A rubber roller presses the tape on a turning capstan in a car cassette deck, and this pressure makes the tape follow the capstan's speed without slip. Design the arm that holds the roller; 200,000 a year.

Origin: the axis of the arm's post, on the underside of the plate that carries it. All in mm.

- Post: 2 in diameter, shoulder at z 1.7, retaining washer at z 15.5.
- Tape's middle: z 11.5. Capstan: 2 in diameter, at -10.8/-16.
- Roller: 10 in diameter, 5 high, its hub 5.2 long, on a steel pin 2 x 8. With the arm on its stop, the roller's axis is at -5.35/-16.
- Spring: 4 outside, bore 3.4, 8 long, from a fixed seat at x 10, y -14, z 11.5. It pushes toward -x with 2.2 N in play.
- Stop: an edge of the carrying plate, z 0 to 0.8, at x -1.5, y -24. At the same place a lever, z 2.7 to 4.1, pushes the arm back toward +x.
- The roller must stay parallel to the capstan.

The lever ratio gives the pressure: 2.2 N x 14 / 16 = 1.9 N on the capstan. That is light enough for acetal, which also runs on the steel post without a bush.

A tilted roller would make the tape climb, so the hub uses the whole post, from the shoulder to 0.2 mm under the washer. That is 13.6 mm of bearing on a 2.12 mm bore.

The arm itself is 7.6 mm high, centred on the tape. A pocket 5.6 mm high takes the roller between two 1 mm cheeks, and a wall about 1.8 mm thick joins them behind it. The roller's pin is pressed into 1.95 mm holes in both cheeks.

A 2.8 mm peg keeps the spring in place. At y -24 a finger, 3.15 mm thick at its root, reaches down to z 0.1, so the same finger meets both the stop and the lever.

The mould parts at the tape's middle, so both halves taper away from it, and a slide forms the pocket.

The part in FreeCAD (millimetres):

```python
"""Forward pinch arm. side: 1 forward, -1 reverse. Origin on its post."""

import math

import FreeCAD as App
import Part
from FreeCAD import Vector

T = 0.8
TAPE_Z = 11.5
RUN = 2.12
PRESS = 1.95
POST_COLLAR = 0.9
ARM_ROLLER = (-5.35, -16)
ARM_FINGER = (0, -24)
ARM_SEAT = (2, -14)
ARM_H = 7.6
ROLLER_D = 10
ROLLER_H = 5


def span(middle, size):
    return middle - size / 2, middle + size / 2


def narrowing(height, taper):
    return height * math.tan(math.radians(taper))


def rounded_wire(points, radius, inset, z):
    """Counterclockwise polygon with rounded corners, then moved inwards by inset."""
    corners = []
    for i, (x, y) in enumerate(points):
        corner = Vector(x, y, z)
        before = Vector(*points[i - 1], z)
        after = Vector(*points[(i + 1) % len(points)], z)
        a = (corner - before).normalize()
        b = (after - corner).normalize()
        normal_a = Vector(-a.y, a.x, 0)
        normal_b = Vector(-b.y, b.x, 0)
        turn = 1 if a.cross(b).z > 0 else -1
        tangent = radius * math.tan(a.getAngle(b) / 2)
        start = corner - a * tangent
        end = corner + b * tangent
        center = start + normal_a * (turn * radius)
        outward = (corner - center).normalize()
        corners.append((
            start + normal_a * inset,
            center + outward * (radius - turn * inset),
            end + normal_b * inset,
        ))

    edges = []
    for i, (start, middle, end) in enumerate(corners):
        edges.append(Part.Arc(start, middle, end).toShape())
        edges.append(Part.LineSegment(end, corners[(i + 1) % len(corners)][0]).toShape())
    return Part.Wire(edges)


def tapered_prism(points, radius, height, taper):
    bottom = rounded_wire(points, radius, 0, 0)
    top = rounded_wire(points, radius, narrowing(height, taper), height)
    return Part.makeLoft([bottom, top], True, True)


side = 1

roller, finger, seat = [(x, side * y) for x, y in (ARM_ROLLER, ARM_FINGER, ARM_SEAT)]
low, high = span(TAPE_Z, ARM_H)
points = [(x, side * y) for x, y in ((-1.6, 0), (-1.6, -11), (-8, -14), (-8, -18), (-1.6, -21), (-1.6, -25.6), (ARM_SEAT[0], -25.6), (ARM_SEAT[0], 0))]

arm_top = tapered_prism(points[::side], 1, high - TAPE_Z, 0.7)
arm_bottom = arm_top.mirror(Vector(0, 0, 0), Vector(0, 0, 1))
for half in (arm_top, arm_bottom):
    half.translate(Vector(0, 0, TAPE_Z))

hub_r = 5.2 / 2
hub_low = T + POST_COLLAR
hub_top = Part.makeCone(
    hub_r, hub_r - narrowing(high - TAPE_Z, 0.7), high - TAPE_Z, Vector(0, 0, TAPE_Z)
)
hub_bottom = Part.makeCone(
    hub_r - narrowing(TAPE_Z - hub_low, 0.7), hub_r, TAPE_Z - hub_low, Vector(0, 0, hub_low)
)
# Keep the cone seams inside the arm
for hub in (hub_top, hub_bottom):
    hub.rotate(Vector(0, 0, 0), Vector(0, 0, 1), -90 * side)

finger_pin = Part.makeCone(
    3.15 / 2 - narrowing(low - 0.1, 0.6), 3.15 / 2, low - 0.1, Vector(*finger, 0.1)
)

y0, y1 = span(0, ROLLER_D + 1.4)
z0, z1 = span(0, ROLLER_H + 0.6)
opening = [(y0, z0), (y1, z0), (y1, z1), (y0, z1)]
pocket = tapered_prism(opening, 0.3, ROLLER_D / 2 + 3.5, 0.6)
# Local x, y, z run along Y, Z, X
pocket.Placement = App.Placement(
    Vector(roller[0] - 3, roller[1], TAPE_Z), App.Rotation(Vector(1, 1, 1), 120)
)
seat_rod = Part.makeCylinder(2.8 / 2, 2, Vector(seat[0] - 0.2, seat[1], TAPE_Z), Vector(1, 0, 0))
post_hole = Part.makeCylinder(RUN / 2, high)
roller_hole = Part.makeCylinder(PRESS / 2, ARM_H, Vector(*roller, low))

result = (
    arm_top.fuse(arm_bottom)
    .fuse(hub_top)
    .fuse(hub_bottom)
    .fuse(finger_pin)
    .cut(pocket)
    .fuse(seat_rod)
    .cut(post_hole)
    .cut(roller_hole)
    .removeSplitter()
)
Part.show(result)
```
